Background: a capacitor's roll of foil and paper springs open when it leaves the winding machine. Something has to keep it closed through soaking, assembly and service.

Requirements:
- Roll 60.4 mm across and 118 mm long, with an outer layer of paper.
- Nothing may stand past the roll's ends, because one rests on the can's floor and ribs press into the other.
- The closed roll must pass a 70.6 mm opening.
- Electrolyte must still be able to enter at the roll's ends.
- It lies in hot glycol electrolyte for life, at up to 105 °C, and may give off no chlorides.
- It is applied on the winding machine, before the roll is released.
- 100,000 a year.

The roll needs a closed band that the winding machine can apply in its last turns. I choose adhesive polypropylene film, which stands up to glycol and is available free of chlorides.

Three whole turns make 0.15 mm. The later turns stick on film rather than on paper that will soon be soaked, and whole turns keep the thickness even all round. The roll grows only to 60.7 mm, well inside the 70.6 mm opening.

The band is 100 mm wide and centred. It holds most of the roll's length and ends 9 mm short of each face. A small error in placing it therefore can't leave film under the roll or below the ribs, and both end faces stay open for soaking.

CAD program (CadQuery, mm):

```python
"""Tape."""

import cadquery as cq

EYE_D = 10
CORE_T = 2
TURNS, ANODE_T, CATHODE_T, PAPER_T = 61, 0.11, 0.03, 0.12  # 7.1 m of foil give 3500 uF
TAPE_W, TAPE_T = 100, 0.15
CORE_D = EYE_D + 2 * CORE_T
ROLL_D = CORE_D + 2 * TURNS * (ANODE_T + CATHODE_T + 2 * PAPER_T)
bore = ROLL_D
wall = TAPE_T
height = TAPE_W

result = cq.Workplane("XY").circle(bore / 2 + wall).circle(bore / 2).extrude(height)
```
